The idle side of a tilting camera head turns on a hollow journal, through which the head's leads are threaded with their plugs on: each plug, 3 x 1.8 mm in section, passes end first together with its wires through a 4.2 mm opening. Measured inward from the outer face of the fork's 6 x 10 x 3 mm bearing, whose inner ring is 7.4 mm across, the nylon head has a reamed 5.96 mm hole from 5.5 to 10 mm. The journal carries about 3 N in a hard landing, stays in place without screws and may get damp; 100 a year.

The leads decide the bore and the bearing decides the outside. A 4.5 mm bore lets the plugs through with 0.3 mm to spare, and a 6 mm outside leaves a wall of 0.75 mm. That is plenty for 3 N, but it must survive pressing and damp, so I choose stainless 303, turned, drilled and parted off. Sharp mouths would chafe the leads, which twist there whenever the camera tilts, so both mouths of the bore are rounded to 0.3 mm and left free of burrs; at the inner end that still leaves 0.15 mm of flat beside the outer chamfer.

The journal is 10 mm long under its head and ends flush with the inner end of the camera head's hole. It is pressed in over 4.5 mm with 0.04 mm of interference, which nylon accepts without cracking. A 0.3 mm chamfer starts it straight.

The head is 7 mm across and 0.5 thick. It bears on the bearing's inner ring and stays clear of the seal and the outer ring, so the bearing turns freely.

CAD program (build123d, mm):

```python
"""Trunnion. z = 0 is the underside of its head, on the bearing's outer face; z points outward, so the brief's inward measures are negative here."""

from build123d import *

LEAD_WAY = 4.5
TRUNNION_D, TRUNNION_BORE, TRUNNION_L, TRUNNION_HEAD = 6, LEAD_WAY, 10, (7, 0.5)
MOUTH_R = 0.3  # at both ends of the bore, where the leads twist; free of burrs


def outline(points, plane=Plane.XY, radii=0):
    """A polygon, with one radius or a radius for each corner."""
    with BuildSketch(plane) as sketch:
        Polygon(*points, align=None)
        for point, radius in zip(points, radii if isinstance(radii, list) else [radii] * len(points)):
            if radius:
                fillet(sketch.vertices().sort_by_distance((*point, 0))[0], radius)
    return sketch.sketch


def turned(section, mode=Mode.ADD):
    """A section of (diameter, z) revolved about z."""
    revolve(outline([(d / 2, z) for d, z in section], Plane.XZ), Axis.Z, mode=mode)


head, height = TRUNNION_HEAD
with BuildPart() as pin:
    turned([(TRUNNION_BORE, height), (head, height), (head, 0), (TRUNNION_D, 0), (TRUNNION_D, 0.3 - TRUNNION_L), (TRUNNION_D - 0.6, -TRUNNION_L), (TRUNNION_BORE, -TRUNNION_L)])
    fillet(pin.edges().filter_by(GeomType.CIRCLE).sort_by(SortBy.RADIUS)[:2], MOUTH_R)  # the two smallest circles are the bore's mouths

result = pin.part
```
